Inside a lifting column, the thrust of a screw nut has to reach the column's head, 654 above it, without loading the guide tubes. This part carries that thrust: 940 N at the lift's peak, and 1.9 kN of pull if the drive runs onto its lower stop. It stands in a block 32 deep at the foot and in another 8 deep at the head. A hexagonal drive shaft, 29.2 across its corners, turns inside it at 109 rpm, and a brass ring at the shaft's foot must run in it. Magnetic switches stand alongside, their near sides 18.9 from the axis; they have to read a magnet that travels up the inside. The yearly need is 120.

The switches rule out carbon steel, which would screen the magnet from them. Stainless 304 lets the field through and gives the brass ring a harder track than aluminium.

The room between shaft and switches settles the section. An outside diameter of 35 leaves 1.4 to the switches, and a wall of 1.5 gives a 32 bore, 1.4 clear of the hexagon's corners. The smooth drawn bore serves as the track for the brass ring.

Strength follows easily. The wall has 158 mm², so the 1.9 kN pull gives 12 MPa, and the elastic buckling load of a pin-ended strut 654 long is 99 kN, far above the 940 N push.

Drawn tube needs nothing but sawing to length. Its plain ends are bonded into the two blocks, and the pull puts about 2 MPa on the shallower bond. There are no holes or threads to weaken the tube or snag the ring.

CAD program (build123d, mm):

```python
"""Load tube."""

from build123d import *

UPPER_NUT_Z = 63
UPPER_NUT_H = 35
LOAD_Z = UPPER_NUT_Z + UPPER_NUT_H
LOAD_D = 35
LOAD_WALL = 1.5
LOAD_TOP = 752


def turned(profile, mode=Mode.ADD):
    with BuildSketch(Plane.XZ) as section:
        Polygon(*profile, align=None)
    revolve(section.sketch, Axis.Z, mode=mode)


def sleeve(outside, bore, length):
    return [(bore / 2, 0), (outside / 2, 0), (outside / 2, length), (bore / 2, length)]


with BuildPart() as tube:
    turned(sleeve(LOAD_D, LOAD_D - 2 * LOAD_WALL, LOAD_TOP - LOAD_Z))

result = tube.part
```
